- Closes the rear of a vacuum pump's lower box, lets cooling air out, and holds a fan duct and fuse holder.
- Seen from behind: x from the centreline, z up from the bench, y inward from the rear face.
- Casing: lower edge at z 145, from y 6 inward. Above it, an upright face at y 6, 84 mm wide, has M5 threads at x ±28, z 158.5.
- Floor: top at z 16. M4 screws rise through it at x ±43, y 8.5, once the box is shut. The side walls leave 116 mm.
- Duct: 109 mm bore at x 0, z 85; three 2.9 mm screws on a 61 mm radius, one straight below. Its fan has 2 mm tip gap and moves 6 L/s.
- Fuse holder: 12 mm neck at x −47, z 133, flat 5.5 mm to its left.
- Carries up to 50 N of pump weight.
- Stands beside clean work; must stop a 12 mm finger.
- 3,000 a year.

One sheet can close the box, vent it and screw to the casing. I chose 1 mm stainless 304, laser-cut and bent: it needs no paint that could flake beside clean work, and 3,000 a year need no press tool.

- **Bracket:** the middle 80 mm of the top flange turns up against the casing's end face. Slits of 1.5 mm part it from two flat wings.
- **Wings:** they lie under the casing's edge and carry the weight. At 25 N each, 3 mm from where the slits begin, the stress is 25 × 3 / (16 × 1² / 6) = 28 MPa.
- **Grille:** 30 slots, 4 mm wide, fill the duct's circle. They open 4,650 mm², so 6 L/s leaves at 1.3 m/s. A bar across the middle halves the long webs.
- **Holes:** 6 mm for M5 and 3.4 mm for the duct screws let the duct shift 0.75 mm at most, within the fan's 2 mm.
- **Foot:** its 5.4 mm holes take clinch nuts, since nobody can hold a nut inside the shut box.
- **Fuse hole:** a flat stops the holder turning.

The model, in FreeCAD:

```python
"""Rear panel."""

import math
import FreeCAD as App
import Part
from FreeCAD import Vector


def four(x, y):
    return [(x, y), (-x, y), (-x, -y), (x, -y)]


LENGTH = 288
BOX_BOTTOM = 15
BOX_TOP = 145
SHEET = 1
BEND_R = 1
PANEL_W, PANEL_FOOT, WING, RELIEF = 115, 16, 22, 1.5
TAB_W, TAB_TOP, TAB_R = 80, 164, 3
TAB_SCREW_X, TAB_SCREW_Z = 28, 158.5
FUSE_AT = (-47, 133)
FUSE_HOLE = 12.3
FUSE_FLAT = 5.65
FLOOR_SCREWS = four(43, 135.5)
PANEL_HOLE = 6
CLINCH_HOLE = 5.4  # M4 self-clinching nut
DUCT_BORE = 108
DUCT_HOLE = 3.4
DUCT_SCREW_R, DUCT_SCREWS = 61, 3
VENT_W = 4
VENT_PITCH = 7
VENT_BAR = 4
REAR_VENTS = 15
END_Y = 138
SHAFT_DROP = 60
SHAFT_Z = BOX_TOP - SHAFT_DROP

X, Y, Z = Vector(1, 0, 0), Vector(0, 1, 0), Vector(0, 0, 1)


def folded(width, *corners):
    """A bent sheet, centred on x = 0, from its outline of corners (y, z, radius), the first one square."""
    points = [Vector(-width / 2, y, z) for y, z, r in corners]
    edges = []
    last = points[0]
    for i in range(1, len(points)):
        p, r = points[i], corners[i][2]
        u = (points[i - 1] - p).normalize()
        v = (points[(i + 1) % len(points)] - p).normalize()
        start, end = p + u * r, p + v * r
        edges.append(Part.LineSegment(last, start).toShape())
        if r:
            middle = p + (u + v) * (r * (1 - math.sqrt(0.5)))
            edges.append(Part.Arc(start, middle, end).toShape())
        last = end
    edges.append(Part.LineSegment(last, points[0]).toShape())
    return Part.Face(Part.Wire(edges)).extrude(X * width)


def slot(x, z, length, width):
    """An upright slot through the rear sheet."""
    r = width / 2
    h = length / 2 - r
    a, b = Vector(x - r, 0, z - h), Vector(x + r, 0, z - h)
    c, d = Vector(x + r, 0, z + h), Vector(x - r, 0, z + h)
    outline = Part.Wire([
        Part.Arc(a, Vector(x, 0, z - h - r), b).toShape(),
        Part.LineSegment(b, c).toShape(),
        Part.Arc(c, Vector(x, 0, z + h + r), d).toShape(),
        Part.LineSegment(d, a).toShape(),
    ])
    return Part.Face(outline).extrude(Y * SHEET)


def rear_openings():
    # the fuse holder's hole, and a grille that fills the duct
    x, z = FUSE_AT
    fuse = Part.makeCylinder(FUSE_HOLE / 2, SHEET, Vector(x, 0, z), Y)
    flat = Part.makeBox(2 * FUSE_HOLE, SHEET, 2 * FUSE_HOLE, Vector(x - FUSE_FLAT, 0, z - FUSE_HOLE))
    openings = [fuse.common(flat)]
    for x in ((k - REAR_VENTS // 2) * VENT_PITCH for k in range(REAR_VENTS)):
        length = round(math.sqrt((DUCT_BORE / 2) ** 2 - x ** 2)) - VENT_BAR
        for side in (-1, 1):
            openings.append(slot(x, SHAFT_Z + side * (length + VENT_BAR) / 2, length, VENT_W))
    for k in range(DUCT_SCREWS):
        a = math.radians(-90 + k * 360 / DUCT_SCREWS)
        at = Vector(DUCT_SCREW_R * math.cos(a), 0, SHAFT_Z + DUCT_SCREW_R * math.sin(a))
        openings.append(Part.makeCylinder(DUCT_HOLE / 2, SHEET, at, Y))
    return openings


openings = rear_openings()

low, high, mid, tab = BOX_BOTTOM + 1.5 * SHEET, BOX_TOP - SHEET / 2, SHEET / 2, LENGTH / 2 - END_Y - SHEET / 2
outer_r = BEND_R + SHEET

panel = folded(
    PANEL_W,
    (PANEL_FOOT, low - mid, 0),
    (0, low - mid, outer_r),
    (0, high + mid, outer_r),
    (WING, high + mid, 0),
    (WING, high - mid, 0),
    (SHEET, high - mid, BEND_R),
    (SHEET, low + mid, BEND_R),
    (PANEL_FOOT, low + mid, 0),
)
panel = panel.cut(Part.makeBox(TAB_W + 2 * RELIEF, WING, SHEET, Vector(-TAB_W / 2 - RELIEF, 3, BOX_TOP - SHEET)))
panel = panel.fuse(folded(
    TAB_W,
    (3, high - mid, 0),
    (tab + mid, high - mid, outer_r),
    (tab + mid, TAB_TOP, 0),
    (tab - mid, TAB_TOP, 0),
    (tab - mid, high + mid, BEND_R),
    (3, high + mid, 0),
)).removeSplitter()

tab_corners = [
    e for e in panel.Edges
    if abs(e.CenterOfMass.z - TAB_TOP) < 0.01 and abs(abs(e.CenterOfMass.x) - TAB_W / 2) < 0.01
]
panel = panel.makeFillet(TAB_R, tab_corners)

holes = [
    Part.makeCylinder(PANEL_HOLE / 2, WING, Vector(x, 0, TAB_SCREW_Z), Y)
    for x in (-TAB_SCREW_X, TAB_SCREW_X)
]
holes += [
    Part.makeCylinder(CLINCH_HOLE / 2, SHEET, Vector(x, LENGTH / 2 - y, low - mid), Z)
    for x, y in FLOOR_SCREWS[:2]
]
panel = panel.cut(openings + holes)

result = panel.removeSplitter()
Part.show(result)
```
